This is the fixed part of a direct-drive motor on a drone: it carries the windings and the rotor's bearings. Heights are from its mounting face, on the rotor's axis.

- Four M4 screws on a 32 mm square hold it to the arm's pod, over a plate with a 26 mm hole.
- The stator has a 58 mm bore, is 20 mm high and starts at 17 mm; its coils reach down to 13 mm.
- Two 15 x 32 x 9 mm bearings: one flush with the face, the other with its far side at 36 mm, against a stop.
- The rotor's bell is 108 mm across, and its rim turns 10 mm above the face. Inside it, a 35 mm shaft flange turns 43 mm up.
- Three phase leads come in side by side from one side, 21 mm wide in all and centred 5.5 mm up.

Torque peaks at 9.5 N m, thrust at about 250 N. The windings are cooled by air drawn in at the bottom, rain included. 960 a year.

Bearings and stator must run true to each other, so the base is turned from 6061 bar, with the bearings' seat bored in one cut. The seat is 31.98 mm, a tight fit, because warm aluminium grows away from the steel rings. About 54 K above room temperature those 0.02 mm are used up, so the outer rings are pressed in with retaining compound for 175 °C. A 3 mm lip at the top stops the upper bearing; the pod's plate covers the lower one.

The hub is just under 58 mm for the stator, which stands on a 65 mm shoulder. The top is at 39 mm, 4 mm below the shaft's flange.

Below, a 104 mm flange with a 3 mm floor and a 9 mm rim stays 1 mm under the turning bell. Thirty slots, 5 mm wide, let air in and leave the rim as fins. A 26 mm gap in the rim takes the phase leads.

The screw heads sit 9 mm up, in 7.5 mm wells between the bearings and the stator, with at least 2.5 mm of wall on each side.

The part in build123d (millimetres):

```python
"""Motor base. Its mounting face, the brief's zero, is at z = MOTOR_Z = 31; the stator's side is up."""

import math
from build123d import *

CLEAR = {2: 2.4, 3: 3.4, 4: 4.5, 6: 6.6}  # clearance holes
LEAD_IN = 0.5
POD_H = 28
MOTOR_SCREW = 16  # four M4 on a square of 32
CARRIER_T = 3
MOTOR_Z = POD_H + CARRIER_T
BASE_D, BASE_FLOOR, BASE_RIM, BASE_RIM_BORE = 104, MOTOR_Z + 3, MOTOR_Z + 9, 94
BASE_VENTS, BASE_VENT_W, BASE_VENT_R, BASE_GATE_W = 30, 5, 47, 26
BASE_SHOULDER_D, BASE_TOP, BASE_LIP, BASE_LIP_D, SCREW_WELL = 65, 70, 3, 27, 7.5
STATOR_BORE = 58
STATOR_Z = 48
BEARING = (15, 32, 9)  # 6002-2RS, clearance C3
BEARING_SEAT = BEARING[1] - 0.02
Z = Vector(0, 0, 1)
UP = (Align.CENTER, Align.CENTER, Align.MIN)
BOTH = (1, -1)


def toward(at, way, x=None):
    """A place at a point, with z along a direction."""
    return Location(Plane(at, x_dir=x, z_dir=way))


def corners(x, y):
    return [(i * x, k * y) for i in BOTH for k in BOTH]


def turned(x, y, angle):
    c, s = math.cos(math.radians(angle)), math.sin(math.radians(angle))
    return x * c - y * s, x * s + y * c


def hole(at, way, d, depth):
    with Locations(toward(at, way)):
        Cylinder(d / 2, depth, align=UP, mode=Mode.SUBTRACT)


def revolved(profile):
    """A turned piece from its (radius, z) outline."""
    with BuildPart() as piece:
        with BuildSketch(Plane.XZ):
            Polygon(*profile, align=None)
        revolve(axis=Axis.Z)
    return piece.part


def base_wells():
    return [turned(MOTOR_SCREW, MOTOR_SCREW, 45 * k) for k in range(8)]


def base_hub():
    """Outside, from the top down to the stator's shoulder and its foot."""
    hub, shoulder = STATOR_BORE / 2 - 0.02, BASE_SHOULDER_D / 2
    return [(hub - LEAD_IN, BASE_TOP), (hub, BASE_TOP - LEAD_IN), (hub, STATOR_Z), (shoulder, STATOR_Z), (shoulder, BASE_RIM)]


def base_bore():
    """Inside, from the underside up: the bearings' seat and the lip that stops them."""
    seat, lip = BEARING_SEAT / 2, BASE_LIP_D / 2
    return [(seat + LEAD_IN, MOTOR_Z), (seat, MOTOR_Z + LEAD_IN), (seat, BASE_TOP - BASE_LIP), (lip, BASE_TOP - BASE_LIP), (lip, BASE_TOP)]


rim = [(BASE_SHOULDER_D / 2, BASE_FLOOR), (BASE_RIM_BORE / 2, BASE_FLOOR), (BASE_RIM_BORE / 2, BASE_RIM), (BASE_D / 2, BASE_RIM), (BASE_D / 2, MOTOR_Z)]
with BuildPart() as base:
    add(revolved(base_hub() + rim + base_bore()))
    with BuildSketch(Plane.XY.offset(MOTOR_Z)):
        with PolarLocations(BASE_VENT_R + 5, BASE_VENTS):
            SlotCenterToCenter(10, BASE_VENT_W)
    extrude(amount=BASE_RIM - MOTOR_Z, mode=Mode.SUBTRACT)
    with Locations((-BASE_D / 2, 0, BASE_FLOOR)):
        Box(20, BASE_GATE_W, BASE_RIM - BASE_FLOOR, align=UP, mode=Mode.SUBTRACT)  # way in for the phase leads
    for x, y in base_wells():
        hole((x, y, BASE_RIM), Z, SCREW_WELL, BASE_TOP)
    for x, y in corners(MOTOR_SCREW, MOTOR_SCREW):
        hole((x, y, MOTOR_Z), Z, CLEAR[4], BASE_TOP)

result = base.part
```
